- Needed: 3,000 a year, to close the top of a robot's hollow waist round its cable harness.
- Datum: the waist axis at the top face of the turret's boss; x forward, y left.
- The boss is 160 mm across with a rounded edge, and its opening is 96 mm.
- M5 threads in the boss lie 69 mm from the axis, at -20°, 90° and 200° from x.
- An upright bracket wall faces the boss at y = -39 mm. It has a niche of 56 mm radius about the axis, 58 mm high.
- A split cable gland with an M63 thread sits on the axis. Its shoulder is 73 mm across, and its nut below is 75 mm across flats.
- Load: light twist from the harness. The lid turns with the turret.
- Spilled drink must stay out.

A full disc that takes in the three screws would run into the bracket wall. So the outline joins two radii: 78 mm on the open side, cut straight at y = -35 mm, and 54 mm on the side that enters the niche. That leaves 4 mm to the wall and 2 mm in the niche, while the small side still overlaps the opening's edge by 6 mm.

This flat outline is a laser job in S235 sheet, with no tooling. The sheet is 4 mm thick, which the gland's nut can clamp and the harness's light twist won't bend. A 63.5 mm hole takes the gland's thread, and three 5.5 mm holes take the screws. The corners at the straight edge are rounded to 4 mm. Tumbling breaks the cut edges, and paint protects the lid from spills. Paint doesn't seal the joint with the boss, so the lid is screwed down on liquid gasket, which keeps spilled drink out.

The part in CadQuery (millimetres):

```python
"""Mouth lid. Its small side lies in a niche of the balancer's right bracket."""

import math
import cadquery as cq


def polar(radius, angle):
    return radius * math.cos(math.radians(angle)), radius * math.sin(math.radians(angle))


CLEARANCE = {4: 4.5, 5: 5.5, 6: 6.6, 8: 9, 10: 11, 12: 13.5, 16: 17.5, 20: 22}  # ISO 273

MOUTH_LID_R = (78, 54)
MOUTH_LID_T = 4
MOUTH_SCREWS = [polar(69, a) for a in (-20, 90, 200)]
GLAND_THREAD = 63

wide, small = MOUTH_LID_R
below = cq.Workplane("XY").center(0, -35 - wide).rect(2 * wide, 2 * wide).extrude(MOUTH_LID_T)
blank = (
    cq.Workplane("XY")
    .circle(wide)
    .extrude(MOUTH_LID_T)
    .cut(below)
    .union(cq.Workplane("XY").circle(small).extrude(MOUTH_LID_T))
    .edges("|Z")
    .edges("<Y")
    .fillet(4)
)

result = (
    blank.faces(">Z")
    .workplane(origin=(0, 0, MOUTH_LID_T))
    .hole(GLAND_THREAD + 0.5)
    .pushPoints(MOUTH_SCREWS)
    .hole(CLEARANCE[5])
)
```
